Left upright of a 160 kg tracked slope mower's frame; 400 a year. It works in mud and rain. Datum: x rearward from mid-track, z up from the ground, y inward from the outer face.

- Gearmotor on the outer face, 110 N m peak: four M8 bolts from inside at (x, z) 253.3, 274.5; 118.7, 255.5; 234.1, 217.2; 152.9, 205.8. Its 110 mm motor passes inward at 175.8, 337.3.
- M12 lift pivots at -277, 287 and 9, 287; 2 kN each.
- Cross tubes meet the inner face: x -364 to -334, z 258 to 298; x 280 to 310, z 244 to 304.
- Track beam meets the outer face at z 133 to 137, x -188 to 276, carrying up to 1,570 N; a rib at x -154, z 137 to 297.
- An 8 mm knee is welded to the inner face at x 272 to 280, z 122 to 300. It hooks under the foot, props the beam's flange and takes the track's load, 91 mm outside the plate, to the rear tube.
- Two actuator lugs stand at z 309, x -97 to -48, y 9.5 to 34.5; 1,500 N lengthwise.
- Below z 320, levers stay beyond y 45.
- A lashing point near the front.

Every neighbour meets one upright plane, except the actuator lugs, which need a shelf at z 309. One 5 mm S355 sheet with a single inward bend gives both. Laser cutting suits 400 a year, since the outline and all holes need no tool; only the two pivot holes are finished with a drill.

The bent rail is 36 mm wide: it takes the lugs to y 34.5 and stays clear of the levers at 45. It also stiffens the long, shallow front end. It stops at x 90, with a relief cut, because the motor comes through just behind.

The motor's hole is 112 mm, 1 mm clear all round, inside a ring of 77 mm radius that leaves 21 mm of steel. The gearmotor's bolts lie 68 mm from its output, but not evenly round it: their centre is 27 mm off. So 110 N m puts up to 520 N on one, and the track's pull at that torque, 1,150 N at a radius of 95.5 mm, up to 430 N more.

The foot reaches down to z 122, 11 mm below the beam's flange, which leaves a face for a weld on its underside. The pivots get 13 mm holes, and a 12 mm hole at (-303, 278) takes a lashing. The pivot holes' edges lie 4.5 mm from the start of the bend, where 5 mm sheet wants about 10, so if they were cut to size, bending would draw them oval. They are laser cut at 8 mm and drilled to 13 after bending: the small holes' edges still lie only 7 mm from the bend, but the drill takes off 2.5 mm all round and leaves them true. The model shows the finished 13 mm, so the laser's flat pattern needs these two holes at 8.

CAD program (CadQuery, mm):

```python
"""Side plate left."""

import math
import cadquery as cq

CLEAR = {3: 3.4, 4: 4.5, 6: 6.6, 8: 9, 10: 11, 12: 13}  # clearance holes
SPROCKET_X = 186
SPROCKET_Z = 265
MOTOR_OFFSET, MOTOR_LEAN = 73, 8  # the motor's axis from the sprocket's, leaning forward
MOTOR_X = SPROCKET_X - MOTOR_OFFSET * math.sin(math.radians(MOTOR_LEAN))
MOTOR_Z = SPROCKET_Z + MOTOR_OFFSET * math.cos(math.radians(MOTOR_LEAN))
MOTOR_HOLE = 112
GEAR_BOLTS = ((0, 68), (0, -68), (-54, 41), (-54, -41))
SIDE_T, SIDE_R = 5, 6  # thickness, bend radius
SIDE_FRONT, SIDE_FOOT, SIDE_LEG, SIDE_ARCH = -360, 122, -188, 45
RAIL_TOP, RAIL_BOTTOM, RAIL_W, RAIL_END = 309, 258, 36, 90
SIDE_TAIL = ((295, SIDE_FOOT, 15), (345, 225, 15), (345, 258, 10), (310, RAIL_TOP, 0))
MOTOR_RING_R = 77
LASHING_HOLE = (-303, 278, 12)
PIVOT_X, PIVOT_Z = (-277, 9), 287


def outline(corners):
    """A plate through corners (x, z, radius), its outer face at y = 0."""
    plate = cq.Workplane("XZ").polyline([(x, z) for x, z, _ in corners]).close().extrude(-SIDE_T)
    for x, z, radius in corners:
        if radius:
            plate = plate.edges(cq.selectors.NearestToPointSelector((x, SIDE_T / 2, z))).fillet(radius)
    return plate


# Origin on the gearmotor's output axis, x toward the motor
gearmotor_place = cq.Plane(
    origin=(SPROCKET_X, 0, SPROCKET_Z),
    xDir=(MOTOR_X - SPROCKET_X, 0, MOTOR_Z - SPROCKET_Z),
    normal=(0, 1, 0),
)
gear_bolts = [gearmotor_place.toWorldCoords(bolt) for bolt in GEAR_BOLTS]

bend = RAIL_TOP - SIDE_T - SIDE_R
relief = [(RAIL_END + 8, RAIL_TOP, 2), (RAIL_END + 8, bend - 7, 3.5), (RAIL_END, bend - 7, 3.5), (RAIL_END, bend, 0)]

plate = outline([
    (SIDE_FRONT, bend, 0),
    (SIDE_FRONT, RAIL_BOTTOM, 3),
    (SIDE_LEG, RAIL_BOTTOM, SIDE_ARCH),
    (SIDE_LEG, SIDE_FOOT, 5),
    *SIDE_TAIL,
    *relief,
])
plate = plate.union(cq.Workplane("XZ").moveTo(MOTOR_X, MOTOR_Z).circle(MOTOR_RING_R).extrude(-SIDE_T))

holes = (
    cq.Workplane("XZ").moveTo(MOTOR_X, MOTOR_Z).circle(MOTOR_HOLE / 2).extrude(-SIDE_T)
    .pushPoints([(p.x, p.z) for p in gear_bolts]).circle(CLEAR[8] / 2).extrude(-SIDE_T)
    # as finished: laser cut at 8, drilled to 13 after bending
    .pushPoints([(x, PIVOT_Z) for x in PIVOT_X]).circle(CLEAR[12] / 2).extrude(-SIDE_T)
    .pushPoints([LASHING_HOLE[:2]]).circle(LASHING_HOLE[2] / 2).extrude(-SIDE_T)
)
plate = plate.cut(holes)

# the rail, bent inward
rail = (
    cq.Workplane("YZ", origin=(SIDE_FRONT, 0, 0))
    .moveTo(0, bend - 1)
    .lineTo(0, bend)
    .tangentArcPoint((SIDE_R + SIDE_T, RAIL_TOP), relative=False)
    .lineTo(RAIL_W, RAIL_TOP)
    .lineTo(RAIL_W, RAIL_TOP - SIDE_T)
    .lineTo(SIDE_R + SIDE_T, RAIL_TOP - SIDE_T)
    .tangentArcPoint((SIDE_T, bend), relative=False)
    .lineTo(SIDE_T, bend - 1)
    .close()
    .extrude(RAIL_END - SIDE_FRONT)
)

result = plate.union(rail)
```
